A throwaway laboratory tube has to carry 13 ml of liquid through a centrifuge run, and this part is the whole vessel. Measured from its lowest point, the open rim is at 100 mm. It slides into holes of 16.3 to 17.5 mm that end in round cups of 8.15 to 8.75 mm radius, and its straight length may not be narrower than 15.2 mm. A push plug with a 15.3 mm cone enters 6 mm from the rim and needs a bore of 12.70 to 14.58 mm. Spinning puts 23 bar on the floor, falling to zero 90 mm higher, and presses the bottom into the cup with 410 N for 15 minutes. It may be autoclaved empty at 121 C, must show the liquid level, and may weigh 5 g. We need 20 million a year, with no hand trimming.

Pressure that fades to nothing near the top calls for a wall that thins toward the top. It grows from 0.71 mm thick at the lower end of the plug seat to 1.44 mm at the foot, where the mean hoop stress is 2.3 × 6.4 / 1.44 = 10 MPa, about a third of polypropylene's yield. Polypropylene also takes the autoclave, shows the level and keeps the tube to 4.3 g.

At this volume it is injection moulded. The outside shrinks off its cavity, so 0.1 degrees of draft is enough and the foot stays 15.7 mm wide. The bore grips the core and gets 0.5 to 1 degree, below a parallel 14.55 mm plug seat.

The 8.2 mm dome sits close to the tightest cup's radius. The gate is at its pole, in a disc sunk 0.1 mm, so its mark stays off the cup and needs no trimming. A lip 16.1 mm across puts the parting line at the rim and still passes the smallest hole.

The model, in build123d:

```python
"""Tube."""

from math import radians, tan
from build123d import *

LENGTH = 100
DIAMETER = 16  # under the lip
DRAFT = 0.1  # degrees a side: almost parallel, as the wall shrinks away from the polished cavity
LIP_D = 16.1  # passes the smallest hole too
LIP_HEIGHT = 0.5
LIP_LAND = 0.3
DOME_R = 8.2  # beds in the round cup of a rotor hole
DOME_HEIGHT = 5.5  # where the dome, run on, meets the wall
SHOULDER_R = 6
DISC_D = 3.8  # gate disc at the pole
DISC_LAND = 0.3  # flat ring round the disc
DISC_DEPTH = 0.1  # sinks the flush mark of the valve gate
DISC_TAPER = 45
BORE = 14.55  # seat for 16 mm push plugs (bores of 12.70 to 14.58)
SEAT_DEPTH = 8  # parallel, so that a plug doesn't creep out
BORE_DRAFT = 0.5  # degrees a side, below the seat
FOOT_Z = 22
FOOT_DRAFT = 1  # degrees a side, below FOOT_Z
LEAD_DEPTH = 0.5  # lead-in for a plug
LEAD_ANGLE = 15  # from the axis
FLOOR_Z = 1.2  # lowest point of the bowl
BOWL_HEIGHT = 5.6  # where the bowl, run on, meets the bore
BOWL_BLEND_R = 5


def down_to(z, start, draft):
    """The point (r, z) on a face that narrows from the point start by its draft."""
    return start[0] - (start[1] - z) * tan(radians(draft)), z


land_edge = (DISC_D / 2 + DISC_LAND, 0)
lip = [(DIAMETER / 2, LENGTH - LIP_HEIGHT), (LIP_D / 2, LENGTH - LIP_LAND), (LIP_D / 2, LENGTH)]
shoulder = down_to(DOME_HEIGHT, lip[0], DRAFT)
mouth = (BORE / 2 + LEAD_DEPTH * tan(radians(LEAD_ANGLE)), LENGTH)
seat = [(BORE / 2, LENGTH - LEAD_DEPTH), (BORE / 2, LENGTH - SEAT_DEPTH)]
foot = down_to(FOOT_Z, seat[1], BORE_DRAFT)
bowl_edge = down_to(BOWL_HEIGHT, foot, FOOT_DRAFT)
floor = (0, FLOOR_Z)

with BuildPart() as tube:
    # Bottom, wall and mouth in half section
    with BuildSketch(Plane.XZ) as section:
        with BuildLine():
            Polyline(floor, (0, 0), land_edge)
            RadiusArc(land_edge, shoulder, -DOME_R)
            Polyline(shoulder, *lip, mouth, *seat, foot, bowl_edge)
            TangentArc(floor, bowl_edge, tangent=(1, 0))
        make_face()
        fillet(section.vertices().sort_by_distance(shoulder)[0], SHOULDER_R)
        fillet(section.vertices().sort_by_distance(bowl_edge)[0], BOWL_BLEND_R)
    revolve(axis=Axis.Z)

    # Gate disc
    with BuildSketch():
        Circle(DISC_D / 2)
    extrude(amount=DISC_DEPTH, taper=DISC_TAPER, mode=Mode.SUBTRACT)

result = tube.part
```
